Design a length of rack for a linear axis. Two identical lengths lie end to end on an aluminium beam, and a pinion has to run over the joint without a bump. The thrust is 800 N in either direction.

The pinion has twelve 8 mm rollers on a radius of 30.56 mm, 16 mm apart along the pitch line, between side plates that are 18 mm apart, on a hub of 42 mm diameter. It is pressed lightly into the rack, so there must be no play, and rollers may bear on opposite flanks at once.

From the left end and the beam's top: the pitch line lies at 25 mm. An upright lip behind the rack has M5 threads at 16, 112, 208, 304 and 400 mm, all 9 mm up. Dowels of 5 mm stand 8 mm out of the lip at 40 and 376 mm, at the same height. The second length begins at 416 mm. Indoor use, 400 lengths a year.

416 mm at 16 mm pitch gives 26 teeth. Each end is cut in the middle of a gap, so two lengths make one whole gap at the joint, and the dowels hold the pitch across it.

Only the hole at 40 mm is round, and it sets where the length lies. Two round holes would have about 0.01 mm of play, and errors of spacing over 336 mm soon use that up: ten degrees alone part steel and aluminium by 0.04 mm. So the hole at 376 mm is a slot along the bar, 5.02 mm high and 5.5 mm long, which gives over 0.2 mm either way. Lengths of a full 416 mm would meet with no gap at all, and any over size would jam. So each end is cut 0.05 to 0.1 mm short, which makes the bar 415.85 mm long and leaves a slit of 0.1 to 0.2 mm. The slit lies in the relieved root, where no roller touches.

The flanks follow the path of a roller, a cycloid less the roller's radius, with no play. The roots are relieved by about 0.5 mm, so that a preloaded roller bears on the flanks and never on the bottom.

The bar is 16 mm thick, 1 mm clear of each pinion plate, and its tips clear the hub by 30.56 − 21 − 9 = 0.56 mm. Teeth stand 9 mm above the pitch line and are 8 mm thick there. With 800 N at the tip, bending is highest just below that line: 800 × 10.3/(16 × 8.1²/6) = 47 N/mm². Strength is no problem; rolling wear is, so I take C45 with induction-hardened teeth.

The M5 heads are sunk 7 mm. The rack is drilled first, then screwed to a plate through its own holes while the teeth are milled. Then the teeth are induction-hardened, the rack is blackened, and the flanks go out for form grinding. The ends are ground to size then too, as hardening can change the length.

The model, in CadQuery:

```python
"""Long rack, lying on its back: x runs from the middle of the gap at the left end, y up from the beam's top, z out from the lip."""

import math
import cadquery as cq

EDGE = 0.3  # lead-in on bored seats and reamed holes
SLIP = 0.02  # added to the dowels' holes, for a slip fit
REAM_ROOM = 0.8  # under a blind reamed hole
CLEAR = 5.5  # for the M5 cap screws
SINK = 9.5
PINION_ROLLERS = 12
PINION_ROLLER = 8
PITCH = 16
PINION_R = PINION_ROLLERS * PITCH / math.tau
ROOT_RELIEF = 0.5  # the flanks have no play and the roots are relieved, so that a pinion can be preloaded with rollers on opposite flanks
FLANK_ARCS = 4  # follow the cycloid within 0.002

THICK = 16
LINE = 25  # the pitch line's height
TIP = 9
TEETH = 26
LONG = TEETH * PITCH
HOLE_Z = 9
HOLE_FIRST = 16
HOLE_PITCH = 96
SCREW = 5
DOWEL = (5, 16)
DOWEL_OFF = 40


def roller_flank():
    """Points (along, up) of the flank that a pinion's roller leaves, from the pitch line to the tip: a cycloid less the roller's radius."""

    def point(t):
        return (PINION_R * (t - math.sin(t)) + PINION_ROLLER / 2 * math.cos(t / 2),
                PINION_R * (1 - math.cos(t)) - PINION_ROLLER / 2 * math.sin(t / 2))

    def reaching(up):
        low, high = 0.1, 1.3
        while high - low > 1e-9:
            middle = (low + high) / 2
            low, high = (middle, high) if point(middle)[1] < up else (low, middle)
        return low

    first, last = reaching(0), reaching(TIP)
    return [point(first + (last - first) * k / (2 * FLANK_ARCS)) for k in range(2 * FLANK_ARCS + 1)]


def rack_outline():
    side = roller_flank()
    root_r = math.hypot(side[0][0], side[0][1] + ROOT_RELIEF)
    root = [(root_r * math.cos(a), root_r * math.sin(a) - ROOT_RELIEF) for a in (-math.pi / 2, -math.pi / 4)]
    half = root + side

    outline = cq.Workplane("XY").moveTo(0, 0).lineTo(0, LINE + root[0][1])
    # one tooth at a time, from the middle of a gap to the middle of the next
    for start in range(0, LONG, PITCH):
        rise = [(start + x, LINE + y) for x, y in half]
        fall = [(start + PITCH - x, LINE + y) for x, y in reversed(half)]
        for via, end in zip(rise[1::2], rise[2::2]):
            outline = outline.threePointArc(via, end)
        outline = outline.lineTo(*fall[0])
        for via, end in zip(fall[1::2], fall[2::2]):
            outline = outline.threePointArc(via, end)
    return outline.lineTo(LONG, 0).close()


RACK_HOLES = [(x, HOLE_Z) for x in range(HOLE_FIRST, LONG - 10, HOLE_PITCH)]
RACK_DOWELS_X = (DOWEL_OFF, LONG - DOWEL_OFF)  # the first keeps the pitch across the joint; the second only keeps the bar level
DOWEL_HOLE = DOWEL[0] + SLIP
DOWEL_DEEP = DOWEL[1] / 2 + 0.5
RACK_SLOT_LONG = 5.5  # the second dowel's slot, along the bar, takes up errors of spacing
RACK_SHORT = 0.075  # off each end, 0.05 to 0.1, so that two lengths never touch

bar = rack_outline().extrude(THICK)

# the ends, cut short
bar = (
    bar.copyWorkplane(cq.Workplane("XY"))
    .pushPoints([(0, 0), (LONG, 0)])
    .rect(2 * RACK_SHORT, 4 * LINE)
    .cutBlind(THICK)
)

# the dowels' hole and slot, from the back; the blind hole is drilled on, flat, past the reamer
bar = (
    bar.copyWorkplane(cq.Workplane("XY"))
    .pushPoints([(RACK_DOWELS_X[0], HOLE_Z)])
    .circle(DOWEL_HOLE / 2)
    .cutBlind(DOWEL_DEEP)
    .copyWorkplane(cq.Workplane("XY"))
    .pushPoints([(RACK_DOWELS_X[0], HOLE_Z)])
    .circle(DOWEL_HOLE / 2 - 0.1)
    .cutBlind(DOWEL_DEEP + REAM_ROOM)
    .copyWorkplane(cq.Workplane("XY"))
    .pushPoints([(RACK_DOWELS_X[1], HOLE_Z)])
    .slot2D(RACK_SLOT_LONG, DOWEL_HOLE)
    .cutBlind(DOWEL_DEEP)
)

# their lead-in
bar = bar.edges(
    cq.selectors.BoxSelector((1, HOLE_Z - 5, -0.1), (LONG - 1, HOLE_Z + 5, 0.1))
).chamfer(EDGE)

# clearance holes with counterbores, for cap screws
result = (
    bar.copyWorkplane(cq.Workplane("XY", origin=(0, 0, THICK)))
    .pushPoints(RACK_HOLES)
    .cboreHole(CLEAR, SINK, SCREW + 2)
)
```
